When someone lifts a stack of microplates off its base, the plates must come along. Small catches inside the tube's two long walls do this, four to a stack and eight to a robot, so 1,200 a year.

Datum: the stack's centre and its lower end. The wall is 3 mm aluminium with its inner face at y = 54.5. At x = 38 it has a window 12.2 mm wide, from z = 6.9 to 22.1, with 2 mm corners, and above it at z = 29 a countersunk hole for an M3 screw from outside. The plates' edges hang at y = 42.7. With the stack in place they stand on guide blocks, at z = 96, and those blocks fill the space beyond x = 45.4. A full stack weighs up to 4 kg, so allow 10 N a catch, and double for a jerk. Plates must not be scratched.

The catch is a bracket with a ledge under the plates' edge. Its ledge reaches in to y = 40, which puts 2.7 mm under the lowest plate's edge. The ledge's top is at z = 22, far below the plates' normal place, so it takes no part until the stack is lifted.

The window does the carrying. A boss 12 x 15 mm stands 2 mm into it and rests on its lower edge, so the single M3 screw only keeps the catch against the wall. At 20 N the ledge's tip pulls on that screw with about 13 N. The boss stays 1 mm short of the wall's outer face. The body is 13 mm wide, so it covers the window from inside and still clears the guide block by 0.9 mm.

I mill it from black acetal. It is kind to the plates, and at this load it can hold the screw's thread itself, 7 mm deep.

The model, in build123d:

```python
"""Stack catch. x runs from the catch's own middle, which sits at x = 38 in the stack; y and z are the stack's."""

from build123d import *

STACK_WALL = 3
STACK_BULGE = 57.5
CATCH_W = 12
CATCH_T = 7
CATCH_Z = (7, 22)
CATCH_SCREW_Z = 29
CATCH_TOP = 35
CATCH_LEDGE_Y = 40
X = Vector(1, 0, 0)
Y = Vector(0, 1, 0)
DOWN = (Align.CENTER, Align.CENTER, Align.MAX)


def on(way, level, points):
    """Places on the face that looks along way and lies at level; points are its other two coordinates, in the order x, y, z."""
    k = [abs(v) for v in way].index(1)
    return [Plane((*p[:k], level, *p[k:]), x_dir=Y if k == 0 else X, z_dir=way).location for p in points]


def block(x, y, z, mode=Mode.ADD):
    with Locations((sum(x) / 2, sum(y) / 2, sum(z) / 2)):
        Box(abs(x[1] - x[0]), abs(y[1] - y[0]), abs(z[1] - z[0]), mode=mode)


def bore(places, d, depth, lead_in=0):
    with Locations(*places):
        Cylinder(d / 2, depth, align=DOWN, mode=Mode.SUBTRACT)
        if lead_in:
            Cone(d / 2, d / 2 + lead_in, lead_in, align=DOWN, mode=Mode.SUBTRACT)


wall = STACK_BULGE - STACK_WALL
with BuildPart() as catch:
    block((-CATCH_W / 2 - 0.5, CATCH_W / 2 + 0.5), (wall - CATCH_T, wall), (CATCH_Z[0] - 1, CATCH_TOP))
    block((-CATCH_W / 2 - 0.5, CATCH_W / 2 + 0.5), (CATCH_LEDGE_Y, wall), (CATCH_Z[0] - 1, CATCH_Z[1]))
    with BuildSketch(Plane.XZ.offset(-wall)):
        with Locations((0, sum(CATCH_Z) / 2)):
            RectangleRounded(CATCH_W, CATCH_Z[1] - CATCH_Z[0], 2)
    extrude(amount=1 - STACK_WALL)
    bore(on(Y, wall, [(0, CATCH_SCREW_Z)]), 3, CATCH_T)

result = catch.part
```
